Design the screw cap for the filler of a drone's 20 litre spray tank. It is opened many times a day with wet gloves. 1,200 are needed a year.

Heights are up the neck's axis, from the tank's face:

1. The neck has a 108 × 3 mm outside thread from 20.5 to 35.5, where its lip ends. The lip is 101 to 108 mm in diameter. A flange at the foot is 3.5 high.
2. A closed-cell foam ring, 94 to 104.8 mm in diameter and 3 thick, seals on the lip and should be squeezed by a third.
3. A breather snaps into a 10 mm hole through 4.5 mm of material, at the centre. Its O-ring needs a flat 16.4 mm across; its head is 24 mm.
4. A tether's eyelet, 1.2 thick with a 19 mm hole, must stay under that head and turn freely. Its cord arches over the cap's rim, and its underside is at least 45 up there.
5. Farm chemicals and sun reach it.

Polypropylene stands up to farm chemicals and moulds cheaply. Sunlight makes the plain grade brittle, so the cap takes a black, UV-stabilised one. At 1,200 a year I avoid an unscrewing core: the cap is moulded with a plain land in its bore, and the thread is chased there afterwards. The thread is 8.5 mm long, nearly three turns, with a relief above it where the tool runs out. A straight core can't form that relief behind the land, so it is turned after moulding, before the thread is chased.

The roof's underside is at 37.5 mm, 2 mm above the lip, so the 3 mm foam is squeezed by a third. A shallow seat, slightly smaller than the ring, holds the foam when the cap is off.

At the centre an 18 mm boss rises 2 mm. With the 2.5 mm roof it makes up the 4.5 mm that the breather grips, and it gives the O-ring its flat. The eyelet lies round the boss with 0.8 mm of float under the breather's head, so the cap turns without winding up the tether.

For wet gloves there are four lugs out to 64 mm radius, with ribs between them. The lugs rise to 44 mm, so they pass 1 mm under the tether's cord. The skirt ends 3.5 mm above the neck's flange.

The part in CadQuery (millimetres):

```python
"""Cap."""

from math import radians, tan
import cadquery as cq

NECK_D = 108
CAP_THREAD_Z = 22.5
CAP_RELIEF = 5
RELIEF_PLAY = 0.15
CAP_D, CAP_Z, CAP_TOP, CAP_ROOF, CAP_LUG_R, CAP_LUG_Z, CAP_LUG_TURN, CAP_RIBS, VENT_D = 115, 7, 40, 2.5, 64, 44, -20, 12, 10
SEAL_SEAT = 1.5
CAP_SEAT_R = 52.1


def oblong(length, width, radius):
    """A rectangle, its corners rounded."""
    return cq.Sketch().rect(length, width).vertices().fillet(radius)


r, bore, roof, seat = CAP_D / 2, NECK_D / 2, CAP_TOP - CAP_ROOF, CAP_TOP - CAP_ROOF - SEAL_SEAT
lug = [(34, CAP_TOP - 1), (r - 2, CAP_TOP - 1), (r - 2, CAP_Z), (CAP_LUG_R + 0.7, CAP_Z), (CAP_LUG_R, CAP_LUG_Z), (r - 6, CAP_LUG_Z)]
profile = [
    (bore + 0.7, CAP_Z), (r + 0.2, CAP_Z), (r - 0.2, CAP_TOP - 1.5), (r - 1.7, CAP_TOP),
    (9, CAP_TOP), (8.8, CAP_TOP + 2), (VENT_D / 2, CAP_TOP + 2), (VENT_D / 2, roof),
    (CAP_SEAT_R, roof), (CAP_SEAT_R, seat), (bore + RELIEF_PLAY, seat), (bore + RELIEF_PLAY, seat - CAP_RELIEF),
    (bore, seat - CAP_RELIEF), (bore, CAP_THREAD_Z), (bore + 0.45, CAP_THREAD_Z),
]
cap = cq.Workplane("XZ").polyline(profile).close().revolve(360, (0, 0, 0), (0, 1, 0))

# grip ribs, narrowing upward
rib_h = CAP_TOP - 3 - CAP_Z
draft = 2 * rib_h * tan(radians(0.6))
rib = (
    cq.Workplane("XY", origin=(r - 0.1, 0, CAP_Z))
    .placeSketch(
        oblong(2.8, 3, 0.8),
        oblong(2.8 - draft, 3 - draft, 0.8).moved(cq.Location(cq.Vector(0, 0, rib_h))),
    )
    .loft(ruled=True)
)
for k in range(CAP_RIBS):
    cap = cap.union(rib.rotate((0, 0, 0), (0, 0, 1), CAP_LUG_TURN + (180 + 360 * k) / CAP_RIBS))

# lugs, their sides drafted
fin = (
    cq.Workplane("XZ")
    .polyline(lug)
    .close()
    .extrude(4, both=True)
    .intersect(
        cq.Workplane("XY", origin=(50, 0, CAP_Z)).rect(60, 4.2).extrude(CAP_LUG_Z + 1 - CAP_Z, taper=0.6)
    )
)
for k in range(4):
    cap = cap.union(fin.rotate((0, 0, 0), (0, 0, 1), CAP_LUG_TURN + 90 * k))

result = cap
```
